- Outer half of a toy robot's left leg. It carries the hip bearing and is rocked by a crank pin.
- Datum: hip axis at the leg's seam. Places are (back, up); inward is toward the body.
- Hip: 4 mm steel axle from a gearbox wall 14 mm inward; ends 2.35 mm outward under a 7 mm washer-head screw.
- Torso: its wall stands 6 mm inward and leaves an 8.3 mm way round the hip axis.
- Crank pin: 5.6 mm as far as the seam, then 4.4 mm; circles at 2.35 mm radius about (13.5, 0), reaches 7.4 mm outward. Fingers must not reach it.
- Brake lever: 3.6 mm bore, 2.8 mm thick, just outside the seam; pivots at (13.5, -23.5); its fork rides on the crank pin.
- A link 2.8 mm thick, with 7 mm eyes, runs just outside the seam from a gearbox stub at (25.5, 0), which ends 5 mm outward, down to the shoe.
- Shoe: turns on the leg's pin at (0, -47); its bore is 4.05 mm as far as 5.4 mm outward, then 5.6 mm.
- Inner half: 2.3 x 8 screws at (2.7, -38.2) and (33.3, -33.4).
- Ankle cap: 23.6 mm disc, 19 mm spigot, at (22, -54.4).
- Loads: 20 N outward, 67 mm below the hip; 0.34 N m twist about it.
- 200,000 a year.

The sideways pull makes 1,340 N mm at the hip. A thin shell on a short bearing would tear there, so a sleeve reaches inward to 0.3 mm from the gearbox. With the 2.2 mm plate under the screw, the bore is 15.9 mm long, and the pull becomes a pair of 84 N forces.

The crank pin runs in a slot about 4.5 mm wide, moulded into the shell. It turns the pin's up and down movement into the leg's rocking and lets the fore and aft part run free. A twist of 0.34 N m puts 25 N on the slot, and at most 30.5 N, with the pin nearest the hip. A 1.1 mm hood covers the pin. It is open below, for the brake lever, and inward, where the pin enters.

White ABS, injection moulded with the seam as parting, gives all of this in one piece: sleeve, slot, hood, ankle pin, brake pivot and screw bosses lie along the pull. Walls are 1.6 mm. The hip screw sits in a hollow that opens to the front.

CAD program (build123d, mm):

```python
"""Left leg outer. x counts outward from the seam, y backward from the robot's middle, z up from the floor: the hip axis is at y = -14.5, z = 75."""

import math
from functools import cache
from itertools import accumulate
from build123d import *

FACE, FLANK = Plane.XZ, Plane.YZ  # sketch planes: (x, z) with depth forward, (y, z) with depth to the left
FRONT = OUTER = LEFT = 1
REAR = INNER = RIGHT = -1
WALL, RIB, DRAFT = 1.6, 1.2, 0.6
RELIEF = 0.55
FLANGE_HEAD_D = 7
PILOT_D, PASS_D, SINK_D = 1.8, 2.5, 4.8
PILOT_BOSS_D, SINK_BOSS_D = 4.6, 7.0
SPIGOT, SEAT = 0.8, 2.4  # from where two bosses meet to the spigot's tip and to the screw's head
LEG_X, HIP_Y, HIP_Z, ANKLE_Z, LINK_Y = 36, -14.5, 75, 28, 11
THIGH = [(58, -9, 12, 9, 2, 2.3), (61, -13.4, 16, 12, 2, 2.4), (65, -17, 18.4, 13.6, 2, 2.5), (71, -19.4, 20, 14.1, 2, 2.5), (77, -18.6, 19.6, 12.8, 2, 2.5), (82, -13.6, 17.2, 9.2, 2, 2.4),
         (85.2, -7.5, 12.6, 5, 2, 2.1), (86.2, -2.5, 7.5, 2.5, 2, 2)]
KNEE = [(47, -12, 15.6, 11.8, 2, 2.6), (51, -13.2, 17, 13.3, 2, 2.6), (55.5, -13.4, 17.4, 13.9, 2, 2.6), (60, -12.6, 16.4, 12.9, 2, 2.6), (64, -10.6, 14, 11, 2, 2.6)]
SHIN = [(4, -22, 34, 24, 3, 3.6), (12, -22, 33.6, 24.3, 2.8, 3.6), (22, -21.4, 32, 23.8, 2.4, 3.4), (32, -19.6, 28.4, 21.8, 2.2, 3.1), (42, -16.4, 23.6, 17.8, 2, 2.9), (49.5, -13.2, 17.8, 13.5, 2, 2.6),
        (53, -11, 14, 10.6, 2, 2.6)]
SKIRT = [[(-30, 26.4), (-21, 25.8)], [(-21, 25.8), (-9.8, 20), (-4.2, 8.6)], [(-4.2, 8.6), (-3, 6.9), (-0.8, 6.3)], [(16, 6.3), (21.4, 9.6), (24.4, 17)], [(25.4, 24), (40, 24)], [(40, -3), (-30, -3)]]
HEEL_ARCH = [[(0, 35.6), (14.4, 30.6), (20.8, 17)], [(21, 0), (0, 0)]]
INSTEP = (10.6, 29.4)
KNEE_PLATE = [(-4.5, 51.5), (5, 51.5), (4.2, 57.3), (-3.7, 57.3)]
LEG_SCREWS = [((-11.8, 36.8), -5.6), ((18.8, 41.6), -2)]
SHIN_STRIPES = [[(2.6, 46), (-2.6, 42), (-5.6, 36)], [(6.4, 41.4), (3.8, 38.8), (2.4, 35.6)]]
CAP_AT, CAP_D, CAP_SEAT, CAP_TILT, CAP_SPIGOT_D, CAP_BACK = (7.5, 20.6), 23.6, 23.6, 5, 19, 21
HIP_EYE, SLEEVE_D = 2.2, 7.1  # thickness of the leg under the hip screw; the sleeve that reaches from there to the gearbox
HIP_AXLE_D = 4
SHROUD_X, SHROUD_T, SHROUD_HALF, SHROUD_ROOF, SHROUD_FEET = -5.6, 1.1, 6.55, 3.2, (71.2, 68.5)  # round the crank pin
ANKLE_PIN_D, TOWER_HALF, LINK_T = 4, 5.4, 2.8
BRAKE_Z = 51.5
BRAKE_PIN_D = 3.4
CRANK_AT = (-1, HIP_Z)
BRAKE_AT = (CRANK_AT[0], BRAKE_Z)
BOX_HALF = 22
CRANK_TIP_D = 4.4


def sin(degrees):
    return math.sin(math.radians(degrees))


def cos(degrees):
    return math.cos(math.radians(degrees))


def lean(length):
    """What the draft takes off a face of that length."""
    return abs(length) * math.tan(math.radians(DRAFT))


def figure(runs, r=0):
    """A closed outline. A run of three points is an arc, any other is straight; r rounds the corners."""
    edges, last = [], runs[-1][-1]
    for run in runs:
        if math.dist(last, run[0]) > 1e-6:
            edges.append(Edge.make_line(last, run[0]))
        edges += [Edge.make_three_point_arc(*run)] if len(run) == 3 else [Edge.make_line(a, b) for a, b in zip(run, run[1:])]
        last = run[-1]
    face = Face(Wire(edges))
    face = face if face.normal_at().Z > 0 else Face(Wire([e.reversed() for e in edges[::-1]]))
    return face.fillet_2d(r, face.vertices()) if r else face


def polygon(points, r=0):
    return figure([[p] for p in points], r)


def even(runs):
    """An outline that is the same left and right, from its right half."""
    whole = [*runs, *([(-u, v) for u, v in run[::-1]] for run in runs[::-1])]
    for k in (len(runs) - 1, len(whole) - 1):
        a, b = whole[k], whole[(k + 1) % len(whole)]
        if a[-1][0] == 0 and len(a) == 3:
            whole[k], whole[(k + 1) % len(whole)] = [a[0], a[-1], b[-1]], []
        elif a[-1][0] == 0:
            whole[k], whole[(k + 1) % len(whole)] = a[:-1], b[1:]
    return figure([run for run in whole if run])


def oblong(u0, u1, v0, v1, r=0):
    return polygon([(u0, v0), (u1, v0), (u1, v1), (u0, v1)], r)


def around(at, w, h, r=0):
    return oblong(at[0] - w / 2, at[0] + w / 2, at[1] - h / 2, at[1] + h / 2, r)


def stroke(points, width, arc=False):
    """A line of that width with round ends, along an arc or straight from point to point."""
    path = Wire([Edge.make_three_point_arc(*points)]) if arc else Wire.make_polygon(points, close=False)
    face = Face(path.offset_2d(width / 2))
    return face if face.normal_at().Z > 0 else -face


def grown(face, by):
    """The same outline of lines and arcs, that much larger all round."""
    edges = face.outer_wire().order_edges()
    marks = [tuple(e @ t) for e in edges for t in (0, 0.5)]
    way = by * math.copysign(1, sum(a[0] * b[1] - a[1] * b[0] for a, b in zip(marks, marks[1:] + marks[:1])))
    out = lambda edge, t: (edge % t).cross(Vector(0, 0, 1))
    corners = [e @ 0 + (out(before, 1) + out(e, 0)) * (way / (1 + out(before, 1).dot(out(e, 0)))) for before, e in zip([edges[-1], *edges], edges)]
    runs = [[a, b] if e.geom_type == GeomType.LINE else [a, e @ 0.5 + out(e, 0.5) * way, b] for e, a, b in zip(edges, corners, corners[1:] + corners[:1])]
    return figure([[(p.X, p.Y) for p in run] for run in runs])


def prism(face, plane, w0, w1):
    return Solid.extrude(plane.offset(w0) * face, plane.z_dir * (w1 - w0))


def drafted(face, plane, w0, w1, way=1):
    """The outline at depth w0, drawn to w1; way 1 widens it by the draft, -1 narrows it."""
    near = grown(face, 0).outer_wire()
    far = grown(face, way * lean(w1 - w0)).outer_wire()
    return Solid.make_loft([plane.offset(w0) * near, plane.offset(w1) * far], ruled=True)


def post(at, plane, w0, w1, d, way=1):
    """A round post of diameter d at depth w0; way as for drafted, or 0 for a plain cylinder."""
    base = Plane(plane.from_local_coords((*at, w0)), plane.x_dir, plane.z_dir * (w1 - w0))
    if way == 0:
        return Solid.make_cylinder(d / 2, abs(w1 - w0), base)
    return Solid.make_cone(d / 2, d / 2 + way * lean(w1 - w0), abs(w1 - w0), base)


def funnel(at, plane, w0, w1, d0, d1):
    return Solid.make_cone(d0 / 2, d1 / 2, abs(w1 - w0), Plane(plane.from_local_coords((*at, w0)), plane.x_dir, plane.z_dir * (w1 - w0)))


def half_space(plane, side, start=0):
    return prism(oblong(-150, 150, -50, 280), plane, side * start, side * 120)


def joined(*solids):
    return solids[0].fuse(*solids[1:]) if solids[1:] else solids[0]


def faired(rows, count=160):
    """Rows at even steps along smooth curves that pass through the given ones without overshoot."""
    steps = [math.hypot(b[0] - a[0], max(abs(v - u) for u, v in zip(a[1:4], b[1:4]))) for a, b in zip(rows, rows[1:])]
    rates = [[(v - u) / h for u, v in zip(a, b)] for a, b, h in zip(rows, rows[1:], steps)]
    slopes = [rates[0], *([2 * p * q / (p + q) if p * q > 0 else 0 for p, q in zip(a, b)] for a, b in zip(rates, rates[1:])), rates[-1]]
    out = []
    for i in range(count):
        s, k = i * sum(steps) / (count - 1), 0
        while k < len(steps) - 1 and s > steps[k]:
            s, k = s - steps[k], k + 1
        t, h = s / steps[k], steps[k]
        out.append([(1 + 2 * t) * (1 - t) ** 2 * a + t * (1 - t) ** 2 * h * p + t * t * (3 - 2 * t) * b + t * t * (t - 1) * h * q
                    for a, b, p, q in zip(rows[k], rows[k + 1], slopes[k], slopes[k + 1])])
    return out


def sunk(rows, wall):
    """The same rows that far under the surface."""
    def profile(i, way):
        line = []
        for k, row in enumerate(rows):
            a, b = rows[max(k - 1, 0)], rows[min(k + 1, len(rows) - 1)]
            dz, du = b[0] - a[0], way * (b[i] - a[i])
            line.append((row[0] + wall * du / math.hypot(dz, du), way * row[i] - wall * dz / math.hypot(dz, du)))
        spans = list(zip(line, line[1:]))
        near = lambda z: min(line, key=lambda p: abs(p[0] - z))[1]
        return lambda z: way * min((a[1] + (b[1] - a[1]) * (z - a[0]) / (b[0] - a[0]) for a, b in spans if a[0] <= z < b[0]), default=near(z))

    sides, low, high = [profile(1, -1), profile(2, 1), profile(3, 1)], rows[0][0], rows[-1][0]
    heights = [low + wall + (row[0] - low) * (1 - 2 * wall / (high - low)) for row in rows]
    return [[z, *(side(z) for side in sides), *min(rows, key=lambda row: abs(row[0] - z))[4:]] for z in heights]


def spaced(table, run, count):
    """That many entries of a table, at even steps of run."""
    out, k = [], 0
    for i in range(count):
        s = run[-1] * i / (count - 1)
        while k < len(run) - 2 and run[k + 1] < s:
            k += 1
        t = (s - run[k]) / (run[k + 1] - run[k])
        out.append([u + (v - u) * t for u, v in zip(table[k], table[k + 1])])
    return out


def lofted(rows, plane, side, wall=0.0, past=0.0):
    """Half of a sculpted body, on that side of the plane, lofted upward through its rows with draft on flanks and ends.
    With wall it lies that far under the skin; past lets it reach over the parting."""
    table = faired(rows)
    table = sunk(table, wall) if wall else table
    run = [0, *accumulate(math.hypot(b[0] - a[0], max(abs(v - u) for u, v in zip(a[1:4], b[1:4]))) for a, b in zip(table, table[1:]))]
    sections = []
    for z, u0, u1, depth, n0, n1 in spaced(table, run, min(max(round(run[-1] / 4), 9), 26)):
        tilt = 0.015 * (2 * (z - rows[0][0]) / (rows[-1][0] - rows[0][0]) - 1)
        rises = [(sin(t) ** power * (depth + 1) if 0 < t < 180 else 0, math.copysign(abs(cos(t)) ** power, cos(t))) for t in range(181) for power in [2 / (n1 if t < 90 else n0)]]
        fine = [((u0 + u1) / 2 + ((u1 - u0) / 2 - 0.02 * w) * c, z - tilt * (w - 1), side * (w - 1)) for w, c in rises]
        along = [0, *accumulate(map(math.dist, fine, fine[1:]))]
        points = spaced(fine, along, 15)
        ends = [Vector(-0.03, -way * tilt, way * side) * (along[-1] / 14) for way in (1, -1)]
        arch = Edge.make_spline([tuple(p) for p in points], ends, parameters=list(range(15)), scale=False)
        sections.append(plane * Wire([arch, Edge.make_line(tuple(points[-1]), tuple(points[0]))]))
    return (Solid.make_loft(sections) & half_space(plane, side, -past)).solid()


def pilot_hole(at, plane, mouth, way, deep, d=PILOT_D):
    """The cored hole in which a tapping screw cuts its thread, with a lead-in."""
    return post(at, plane, mouth, mouth + way * deep, d + 0.05, -1) + funnel(at, plane, mouth, mouth + way * 0.5, d + 0.8, d - 0.2)


def pilot_boss(at, plane, meet, way, reach=45):
    """The boss that a tapping screw bites in. It points against way, and its tip is a spigot that locates the other half."""
    tip = meet - way * SPIGOT
    return post(at, plane, tip, way * reach, PILOT_BOSS_D) - pilot_hole(at, plane, tip, way, 17)


def sink_boss(at, plane, meet, way, reach=45):
    return post(at, plane, meet, way * reach, SINK_BOSS_D)


def screw_hole(at, plane, meet, way, reach=45):
    """Socket for the spigot, passage, and the well that takes the head."""
    return joined(funnel(at, plane, meet, meet + way * (SPIGOT + 0.05), PILOT_BOSS_D + 0.4, PILOT_BOSS_D + 0.15),
                  post(at, plane, meet, meet + way * SEAT, PASS_D, 0), post(at, plane, meet + way * SEAT, way * reach, SINK_D))


def emboss(faces, plane, side, crest, start=0):
    """What stands on the skin inside those outlines, up to the body crest."""
    return [s for f in faces for s in (prism(f, plane, side * start, side * 80) & crest).solids()]


def engrave(faces, plane, side, floor, start=0):
    """What is taken off the skin inside those outlines, down to the body floor."""
    return [s for f in faces for s in (prism(f, plane, side * start, side * 80) - floor).solids()]


def clipped(fittings, form, plane, side):
    """Bosses and ribs, cut off where they leave the middle of the wall."""
    return (joined(*fittings) - (half_space(plane, side) - form)).solids()


@cache
def leg_form(side, wall=0.0, past=0.0):
    return joined(*(lofted(rows, FLANK, side, wall, past) for rows in (SHIN, KNEE, THIGH)))


def skirt_cut(side):
    return drafted(figure(SKIRT), FLANK, -side, side * 30)


def leg_openings(side):
    """The notch over the instep and the arch over the heel."""
    wide, high = INSTEP
    notch = polygon([(-side, 15), (side * (wide + 0.6), 15), (side * wide, high - 0.15), (-side, high)])
    return [prism(notch, FACE, 17, 30), prism(even(HEEL_ARCH), FACE, -8, -45)]


def thigh_top():
    """The inner half ends under the hip sleeve and the rear stub."""
    return drafted(polygon([(-30, HIP_Z - 4.2), (-9, HIP_Z - 4.2), (-3, 66.6), (30, 66.6), (30, 95), (-30, 95)]), FLANK, 1, -20)


def thigh_dimple(wall=0.0):
    """The hollow in which the inner half clears the belly, or with wall the pad behind it."""
    return Solid.extrude(FACE.offset(-30) * grown(polygon([(-5.2, 90), (-5.6, 56), (-17, 49.6), (-17, 90)]), wall), (0, -60, 9))


def shroud():
    """A hood over the crank pin, open below for the brake lever, which shuts the gap between torso and thigh. Behind the lever it is the pin's slot."""
    hip, (front_foot, rear_foot), rails = (HIP_Y, HIP_Z), SHROUD_FEET, LINK_T + 0.4

    def outline(by, low, high, foot=None):
        front, r = CRANK_AT[0] - SHROUD_HALF - by, CRANK_AT[0] - HIP_Y + SHROUD_HALF + by
        rear = [(HIP_Y + math.sqrt(r ** 2 - (z - HIP_Z) ** 2), z) for z in (low, HIP_Z, high)]
        return figure([rear, [(front, high)], *([[p] for p in ((front, foot), (CRANK_AT[0], foot), (CRANK_AT[0], low))] if foot else [[(front, low)]])])

    top, slot = HIP_Z + SHROUD_ROOF, CRANK_TIP_D / 2 + 0.05
    hood = drafted(outline(SHROUD_T, rear_foot, top + SHROUD_T, front_foot), FLANK, SHROUD_X, 20)
    web = drafted(oblong(HIP_Y + HIP_AXLE_D / 2 + 0.6, CRANK_AT[0] - SHROUD_HALF - 0.5, HIP_Z - 1.3, HIP_Z + 1.3), FLANK, SHROUD_X, 1)
    ways = [drafted(outline(0, rear_foot - 1, top), FLANK, rails, SHROUD_X - 1), drafted(outline(-0.2, HIP_Z - slot, HIP_Z + slot), FLANK, rails, 20, -1),
            drafted(oblong(CRANK_AT[0] - 2, CRANK_AT[0] + SHROUD_HALF - 1.4, rear_foot - 1, front_foot + 0.1), FLANK, rails, 20, -1)]
    return (hood + web).cut(*ways)


def hip_scoop(wall=0.0):
    """The hollow for the hip screw, open to the front, or with wall the pad behind it."""
    return drafted(stroke([(HIP_Y - k, HIP_Z) for k in (0, 4, 8)], FLANGE_HEAD_D + 2 + 2 * wall), FLANK, 0 if wall else HIP_EYE, 20)


def cap_place(side):
    return Plane((side * CAP_SEAT, *CAP_AT), (0, side, 0), (side, 0, 0)).location


def cap_room():
    return funnel((0, 0), Plane.XY, 0, 8, CAP_D + 0.3, CAP_D + 2.3).rotate(Axis.X, -CAP_TILT)


@cache
def leg_shell(side):
    ankle = (HIP_Y, ANKLE_Z)
    with BuildPart() as leg:
        add(leg_form(side))
        guard = figure([[(0, INSTEP[1] - 3), (side * (INSTEP[0] + 0.9), INSTEP[1] - 3)], [(side * 9.6, 38), (side * 6.4, 42.6), (0, 44.4)]])
        plate = polygon([(0, 37.4), (side * 10.4, 37.5), (side * 9.6, 45.8), (0, 46)])
        add(emboss([guard], FACE, FRONT, lofted(SHIN, FLANK, side, -0.5), 5) + emboss([plate], FACE, REAR, lofted(SHIN, FLANK, side, -0.7), 5))
        pad = polygon([(0, 51.2), (side * 6, 51.4), (side * 7.4, 54), (side * 6, 57.6), (0, 57.8)])
        add(emboss([pad], FACE, FRONT, lofted(KNEE, FLANK, side, -0.4), 5) + emboss([polygon(KNEE_PLATE)], FLANK, side, lofted(KNEE, FLANK, side, -RELIEF), 5))
        room = leg_form(side, WALL, 0.5)
        add([room if side == OUTER else room - thigh_dimple(WALL), skirt_cut(side), *leg_openings(side)], mode=Mode.SUBTRACT)
        # Seat of the ankle cap
        add(post(CAP_AT, FLANK, side * CAP_BACK, side * 28, CAP_D - 0.8, 0))
        add([cap_place(side) * cap_room(), post(CAP_AT, FLANK, side * 17, side * 30, CAP_SPIGOT_D, 0)], mode=Mode.SUBTRACT)
        # Ankle pin, bosses, the brake lever's pin and its cap
        pin = post(ankle, FLANK, side * 0.3, side * (TOWER_HALF + 1), ANKLE_PIN_D - 0.2) + post(ankle, FLANK, side * (TOWER_HALF + 0.2), side * 30, ANKLE_PIN_D + 1)
        fittings = [pin - post(ankle, FLANK, 0, side * 14, 1.8, -1), *((pilot_boss if side == OUTER else sink_boss)(at, FLANK, meet, side) for at, meet in LEG_SCREWS)]
        if side == OUTER:
            fittings += [shroud(), hip_scoop(WALL), drafted(around((LINK_Y - 1, 55), 6, RIB), FLANK, LINK_T + 0.6, 20)]
            fittings += [post(BRAKE_AT, FLANK, -1.2, 20, BRAKE_PIN_D - 0.1), drafted(around(BRAKE_AT, RIB, 8), FLANK, LINK_T + 0.3, 20)]
        else:
            fittings += [post(BRAKE_AT, FLANK, -0.1, -20, BRAKE_PIN_D + 2.4) - post(BRAKE_AT, FLANK, 0, -11, BRAKE_PIN_D + 0.05, -1)]
        add(clipped(fittings, leg_form(side, WALL / 2), FLANK, side))
        if side == OUTER:
            hip, end = (HIP_Y, HIP_Z), BOX_HALF + 0.3 - LEG_X
            add([post(hip, FLANK, 0, HIP_EYE, FLANGE_HEAD_D + 2.6, 0), post(hip, FLANK, end, 0.5, SLEEVE_D)])
            fit = HIP_AXLE_D + 0.1
            add([hip_scoop(), post(hip, FLANK, 0, 3, fit, 0), post(hip, FLANK, 0, end, fit), funnel(hip, FLANK, end, end + 0.5, fit + 1, fit)], mode=Mode.SUBTRACT)
            add(engrave([stroke(line, 2.2, True) for line in SHIN_STRIPES], FLANK, OUTER, lofted(SHIN, FLANK, OUTER, 0.5), 8), mode=Mode.SUBTRACT)
        else:
            add([thigh_top(), thigh_dimple(), *(screw_hole(at, FLANK, meet, INNER) for at, meet in LEG_SCREWS)], mode=Mode.SUBTRACT)
    return leg.part


result = leg_shell(OUTER)
```
